This link swings beside a robot's wrist and carries the tool drive; places are along its swing axis, in mm. It bolts to a reducer's output at 92: 80 across, eight M5 on a 64 circle, a 4 mm pin at radius 32. From 42 it turns round standing parts, 112 across to 78, then 90 to 86. The tool axis crosses at 150; along it a second reducer seats 58 out (spigot 68, flange 92, eight M4 on 82) and a seal ring 77 out (pilot 94, four M3 on 103). A gear shaft's ball bearing, 26 × 8, slides at 115 to 123, a 1 mm spring washer behind. A 96 × 7 cap closes it flush at 215 (spigot 76, three M4 on 86). A gauge blade sets its zero. Gears run in oil; peaks are 178 N·m swinging, 96 at the tool; 300 a year.

Two short drums cross here, one round each axis, blended together with a 14 mm radius. The link hangs at the far end of the arm and has to hold oil, so I cast it in A356, in sand on two cores, and bore it from its three mouths.

A web 10 mm thick, 8 under the screw heads, meets the reducer's output. Its eight M5 screws go in from the cap's side; at the peak each takes 178 / 0.032 / 8 = 695 N of shear, carried by friction.

The neck reaches back to 42 with a bore of 116 mm and covers the standing hub with 2 mm of gap, so the reducer is shielded from dust.

A boss on the web holds the bearing. Its seat is 0.02 mm loose, so the spring washer can push the shaft along, and a small lip backs the washer.

Round the gear room about 10 to 12 mm of wall remains. The cap lies in a recess 7 mm deep, and the shaft's gear is fitted through its mouth. One notch in the neck's edge takes a gauge blade for the zero.

CAD program (build123d, mm):

```python
"""Tilting body. The link swings about axis 5, which is y; the tool turns about axis 6, along z at y = 150, and points to -z.
Axis 4, on which the whole wrist rolls, is x, and axis 3 is the arm's elbow."""

import math
from collections import namedtuple
from functools import cache
from build123d import *

FOREARM_L = 1050  # axis 3 to axis 5, along axis 4
WRIST_OFFSET = 150  # axis 4 to axis 6, along axis 5
LEAD_IN = 0.5
PITCH = {3: 0.5, 4: 0.7, 5: 0.8, 6: 1, 8: 1.25, 10: 1.5, 12: 1.75, 16: 2}
CLEARANCE = {3: 3.4, 4: 4.5, 5: 5.5, 6: 6.6, 8: 9, 10: 11, 12: 13.5}
COUNTERBORE = {3: 6.5, 4: 7.5, 5: 9.5, 6: 11, 8: 15}
SLIP_PLAY = 0.02
ZERO_NOTCH = (4, 3)
WAYS = {"+X": (1, 0, 0), "-X": (-1, 0, 0), "+Y": (0, 1, 0), "-Y": (0, -1, 0), "+Z": (0, 0, 1), "-Z": (0, 0, -1)}
Ring = namedtuple("Ring", "count m pcd start", defaults=(None,))  # a bolt circle; it starts half a step from x
Holes = namedtuple("Holes", "on spots kind d depth pitch", defaults=(None,))  # kind: drill, flat, point, ream, tap or tap through
Seat = namedtuple("Seat", "on steps")  # a stepped bore: (diameter, depth) from the face inward
Dowel = namedtuple("Dowel", "d length r")  # ISO 2338 m6 or a diamond pin, so far from the axis on x; one half is pressed in, the other slides


def face(way, x=0, y=0, z=0):
    """A face of a piece; its z points out of the metal."""
    return Plane((x, y, z), x_dir=(0, 1, 0) if "X" in way else (1, 0, 0), z_dir=WAYS[way])


def polar(radius, angle):
    return radius * math.cos(math.radians(angle)), radius * math.sin(math.radians(angle))


def circle(ring):
    start = 180 / ring.count if ring.start is None else ring.start
    return [polar(ring.pcd / 2, start + 360 * k / ring.count) for k in range(ring.count)]


def oblong(w, h, radius=0, u=0, v=0):
    return [(u + a * w / 2, v + b * h / 2, radius) for a, b in ((-1, -1), (1, -1), (1, 1), (-1, 1))]


def tapped(on, ring, depth, kind="tap"):
    return Holes(on, circle(ring), kind, ring.m, depth)


def cleared(on, ring, depth):
    return Holes(on, circle(ring), "drill", CLEARANCE[ring.m], depth)


def sunk(on, ring, depth):
    return Holes(on, circle(ring), "flat", COUNTERBORE[ring.m], depth)


def dowel_seat(on, dowel, press=0):
    return Holes(on, [(dowel.r, 0)], "ream", dowel.d - press, dowel.length / 2)


Reducer = namedtuple("Reducer", "spigot spigot_l flange flange_t out out_z case_screws out_screws out_depth input bore dowel")
REDUCER_W = Reducer(90, 10, 110, 16, 80, 35, Ring(8, 5, 100), Ring(8, 5, 64), 10, 36, 26, Dowel(4, 12, 32))
REDUCER_6 = Reducer(68, 18, 92, 10, 56, 27, Ring(8, 4, 82), Ring(6, 6, 28), 10, 16, 0, Dowel(4, 12, 21))
Bearing = namedtuple("Bearing", "bore outside width")  # also lip seals
B6000 = Bearing(10, 26, 8)
WAVE_WASHER = Bearing(21, 25.5, 1)  # as fitted; drawn flat
Mitre = namedtuple("Mitre", "module teeth width web hub back screw_at key_at")  # distances from the cone's apex
SMALL_MITRE = Mitre(1.5, 20, 6, 12, 20, 27, 22, 19.5)
HOUSING_X = 100  # rear face of the wrist housing, from axis 5
NOSE_X = HOUSING_X + 1 - FOREARM_L
FOREARM_NOSE = face("-X", NOSE_X)
Notch = namedtuple("Notch", "on r angle")  # it runs outward from a radius
NOSE_NOTCH = Notch(FOREARM_NOSE, 60, 0)
BULB_Y = 80
SEAM_Y, TILT_SEAT_Y, TILT_HUB_R = 40, 57, 56
CAP_D = 96
CAP_T = 7
CAP_SPIGOT = 76
CAP_SCREWS = Ring(3, 4, 86, 0)
NECK = ((SEAM_Y + 2, 68), (75, 68), (WRIST_OFFSET, 73), (185, 72), (205, 66), (215, 55))  # y, radius
POT = ((-77, 65), (-60, 64), (-30, 61), (0, 55), (20, 46))  # z, radius about axis 6
TILT_OUT_Y, TILT_WEB = TILT_SEAT_Y + REDUCER_W.out_z, 8
FLANGE_SEAT_Z = -58
NOSE_RING_SCREWS = Ring(4, 3, 103)
HOUSING_REAR = face("+X", HOUSING_X)
NEAR_CAP_FACE, FAR_CAP_FACE = face("-Y", y=-BULB_Y), face("+Y", y=NECK[-1][0])
NEAR_CAP_SEAT, FAR_CAP_SEAT = (Seat(on, ((CAP_D + 2, CAP_T), (CAP_SPIGOT, CAP_T + 14))) for on in (NEAR_CAP_FACE, FAR_CAP_FACE))
NEAR_CAP_HOLES, FAR_CAP_HOLES = (tapped(on.offset(-CAP_T), CAP_SCREWS, 9) for on in (NEAR_CAP_FACE, FAR_CAP_FACE))
SEAM_FACE = face("+Y", y=SEAM_Y)
HOUSING_NOTCHES = (Notch(HOUSING_REAR, NOSE_NOTCH.r, 0), Notch(SEAM_FACE, 64, -90))
NECK_FACE, POT_FACE, FLANGE_FACE = face("-Y", y=NECK[0][0]), face("-Z", 0, WRIST_OFFSET, POT[0][0]), face("-Z", 0, WRIST_OFFSET, FLANGE_SEAT_Z)
CROSS_BEARING_Y = WRIST_OFFSET - SMALL_MITRE.back  # this bearing's outer ring slides, and a wave washer pushes the cross shaft toward -y, against its other bearing, which the standing housing's cap holds
CROSS_SEAT_D, CROSS_FLOOR_Y, CROSS_LIP_Y = B6000.outside + SLIP_PLAY, CROSS_BEARING_Y + WAVE_WASHER.width, CROSS_BEARING_Y + 3
NECK_SEAT = Seat(NECK_FACE, tuple((d, y - NECK[0][0]) for d, y in ((2 * TILT_HUB_R + 4, 80), (REDUCER_W.spigot + 4, TILT_OUT_Y - 3), (REDUCER_W.out, TILT_OUT_Y), (CROSS_SEAT_D, CROSS_FLOOR_Y), (WAVE_WASHER.bore, CROSS_LIP_Y))))
POT_SEAT = Seat(POT_FACE, ((REDUCER_6.flange + 2, FLANGE_SEAT_Z - POT[0][0]), (REDUCER_6.spigot, 43)))
TILT_SEATS = (FAR_CAP_SEAT, NECK_SEAT, POT_SEAT)
TILT_WEB_HOLES = cleared(face("+Y", y=TILT_OUT_Y + TILT_WEB), REDUCER_W.out_screws, TILT_WEB)
TILT_WEB_SPOTS = sunk(TILT_WEB_HOLES.on.offset(3), REDUCER_W.out_screws, 3)
FLANGE_HOLES = tapped(FLANGE_FACE, REDUCER_6.case_screws, 8)
NOSE_RING_HOLES = tapped(POT_FACE, NOSE_RING_SCREWS, 8)
TILT_DOWEL, NECK_NOTCH = dowel_seat(face("-Y", y=TILT_OUT_Y), REDUCER_W.dowel), Notch(NECK_FACE, HOUSING_NOTCHES[1].r, 90)
TILT_BODY_HOLES = (TILT_DOWEL, FAR_CAP_HOLES, TILT_WEB_SPOTS, TILT_WEB_HOLES, FLANGE_HOLES, NOSE_RING_HOLES)


def outline(on, points):
    """A closed sketch through points (u, v); a third number rounds that corner."""
    turning = sum(a[0] * b[1] - a[1] * b[0] for a, b in zip(points, [*points[1:], points[0]]))
    sketch = Face(Wire.make_polygon([p[:2] for p in points[::1 if turning > 0 else -1]]))
    for u, v, radius in (p for p in points if len(p) > 2 and p[2]):
        sketch = sketch.fillet_2d(radius, [min(sketch.vertices(), key=lambda corner: math.dist((corner.X, corner.Y), (u, v)))])
    return on * sketch


def beside(on):
    """The plane of a profile that turns about the z of a face."""
    return Plane(on.origin, x_dir=on.x_dir, z_dir=-on.y_dir)


def turned(profile, on=Plane.XY):
    return Solid.revolve(outline(beside(on), profile), 360, Axis(on.origin, on.z_dir))


def spin(profile, on=Plane.XY, mode=Mode.ADD):
    """Revolves a profile (radius, height, corner radius) about the z of a face."""
    revolve(outline(beside(on), profile), Axis(on.origin, on.z_dir), mode=mode)


def sleeve(outside, bore, z0, z1, on=Plane.XY, mode=Mode.ADD):
    spin([(bore / 2, z0), (outside / 2, z0), (outside / 2, z1), (bore / 2, z1)], on, mode)


def bore(*seats):
    """Stepped bores, each step with its lead-in."""
    for on, steps in seats:
        profile, top = [(0, 0)], 0
        for d, depth in steps:
            profile += [(d / 2 + LEAD_IN, -top), (d / 2, -top - LEAD_IN), (d / 2, -depth)]
            top = depth
        spin(profile + [(0, -top)], on, Mode.SUBTRACT)


def drill(*patterns):
    """Hole patterns. A blind thread is drilled three pitches deeper."""
    holes = []
    for on, spots, kind, d, depth, pitch in patterns:
        pitch, past = pitch or PITCH.get(d), 3 * (kind == "tap through")
        floor = [((d - pitch) / 2, -depth), ((d - pitch) / 2, -depth - 3 * pitch)] if kind == "tap" else []
        profile = [(0, past), (d / 2, past), (d / 2, -depth - past), *floor]
        hole = turned(profile + [(0, profile[-1][1] - 0.3 * d * (kind == "point"))])
        holes += [on.location * Pos(*spot) * hole for spot in spots]
    add(holes, mode=Mode.SUBTRACT)


def notch(*notches):
    width, depth = ZERO_NOTCH
    for on, r, angle in notches:
        extrude(on * Rot(0, 0, angle - 90) * Pos(0, r + 5) * key_outline(Plane.XY, width, width + 10), depth, dir=-on.z_dir, mode=Mode.SUBTRACT)


def trim(on, d=2000, bore_d=0, height=200):
    """Faces off what stands above a face."""
    sleeve(d, bore_d, 0, height, on, Mode.SUBTRACT)


def blend(casting, radius, where=lambda spot: True):
    """Fillets the inside corners of a casting."""
    sides = {}
    for side in casting.faces():
        for edge in side.edges():
            sides.setdefault(edge, []).append(side)
    pairs = [(edge, *(side.normal_at(edge @ 0.5) for side in pair)) for edge, pair in sides.items() if len(pair) == 2 and where(edge @ 0.5)]
    fillet([edge for edge, a, b in pairs if a.get_angle(b) > 5 and a.cross(edge % 0.5).dot(b) > 0], radius)


ALONG_Y = face("+Y")


def swell(rows, on):
    """Revolves a smooth line through rows (height, radius)."""
    line = Edge.make_spline([Vector(r, h) for h, r in rows])
    ends = Wire.make_polygon([line @ 1, (0, rows[-1][0]), (0, rows[0][0]), line @ 0], close=False)
    revolve(beside(on) * Face(Wire([line, *ends.edges()])), Axis(on.origin, on.z_dir))


@cache
def tilt_skin():
    with BuildPart() as skin:
        swell(NECK, ALONG_Y)
        swell(POT, face("+Z", y=WRIST_OFFSET))
        blend(skin, 14)
    return skin.part


@cache
def tilt_room():
    """The gear room"""
    web, far = TILT_OUT_Y + TILT_WEB + 2, NECK[-1][0] - 21
    with BuildPart() as room:
        spin([(0, CROSS_LIP_Y), (18, CROSS_LIP_Y), (20, web, 3), (59, web, 6), (64, far, 18), (0, far)], ALONG_Y)
        extrude(outline(face("-Z", 0, WRIST_OFFSET, -40), oblong(140, 140)), 40, mode=Mode.SUBTRACT)
    return room.part


def key_outline(on, width, length):
    return on * Face(Wire([Edge.make_line((width / 2, (width - length) / 2), (width / 2, (length - width) / 2)), Edge.make_three_point_arc((width / 2, (length - width) / 2), (0, length / 2), (-width / 2, (length - width) / 2)),
                           Edge.make_line((-width / 2, (length - width) / 2), (-width / 2, (width - length) / 2)), Edge.make_three_point_arc((-width / 2, (width - length) / 2), (0, -length / 2), (width / 2, (width - length) / 2))]))


with BuildPart() as body:
    add(tilt_skin())
    trim(FAR_CAP_FACE, CAP_D + 10)
    add(tilt_room(), mode=Mode.SUBTRACT)
    bore(*TILT_SEATS)
    drill(*TILT_BODY_HOLES)
    notch(NECK_NOTCH)

result = body.part
```
